We need the short connecting piece between a cylinder's piston rod and its pin eye, 40 a year. The cylinder pushes with 39.6 kN and pulls with 38.2 kN, many times a day.

Measure from the pin's axis along the rod. The eye is a steel sleeve 50 mm in diameter, lying across the rod. Sunk into its side is a flat-bottomed round seat, 28 mm wide, with its floor 20 mm from the axis. The rod is 30 mm in diameter and its shoulder must come to rest at 46 mm. Beyond the shoulder it has 24 mm of M20 × 1.5 thread, undercut included.

The eye stays on your piece for good, but the rod must unscrew for new seals. Leave access for a sound joint all round the eye.

The piece must weld to the eye and screw to the rod, so I turn it from S355 and tap it M20 × 1.5 right through. It is 26 mm long, from the seat's floor at 20 mm to the rod's shoulder at 46 mm. The rod's thread ends 2 mm short of the floor, so the shoulder always seats first.

A 27.8 mm spigot drops into the eye's seat and sets position and squareness before welding. Its wall round the thread is the weakest section: 293 mm², so 38.2 kN of pull gives 130 MPa.

Above the spigot the body steps out to 34 mm, which gives the 30 mm rod a full face to push on. That step sits at 29 mm, 4 mm clear of the eye's crown. The gap forms the groove for the weld all round, and a 2 mm chamfer on the step opens it to the torch. The wall between weld and thread is only 3.9 mm thick, so the weld can draw the thread tight: once it is cold, run an M20 × 1.5 bottoming tap down to the seat's floor again, before the rod goes in.

The model, in CadQuery:

```python
"""Tilt neck."""

import cadquery as cq

WELD_GAP = 0.2
SPIGOT_D, NECK_D = 28, 34
ROD_THREAD = 20
EYE_D, EYE_FLOOR = 50, 20
NECK = 46

step = EYE_D / 2 + 4

spigot = (
    cq.Workplane("XY")
    .workplane(offset=EYE_FLOOR)
    .circle((SPIGOT_D - WELD_GAP) / 2)
    .extrude(step - EYE_FLOOR)
    .edges("<Z")
    .chamfer(0.5)
)

neck = (
    cq.Workplane("XY")
    .workplane(offset=step)
    .circle(NECK_D / 2)
    .extrude(NECK - step)
    .edges("<Z")
    .chamfer(2)
    .edges(">Z")
    .chamfer(1)
)

result = neck.union(spigot).faces(">Z").workplane(origin=(0, 0, NECK)).hole(ROD_THREAD)
```
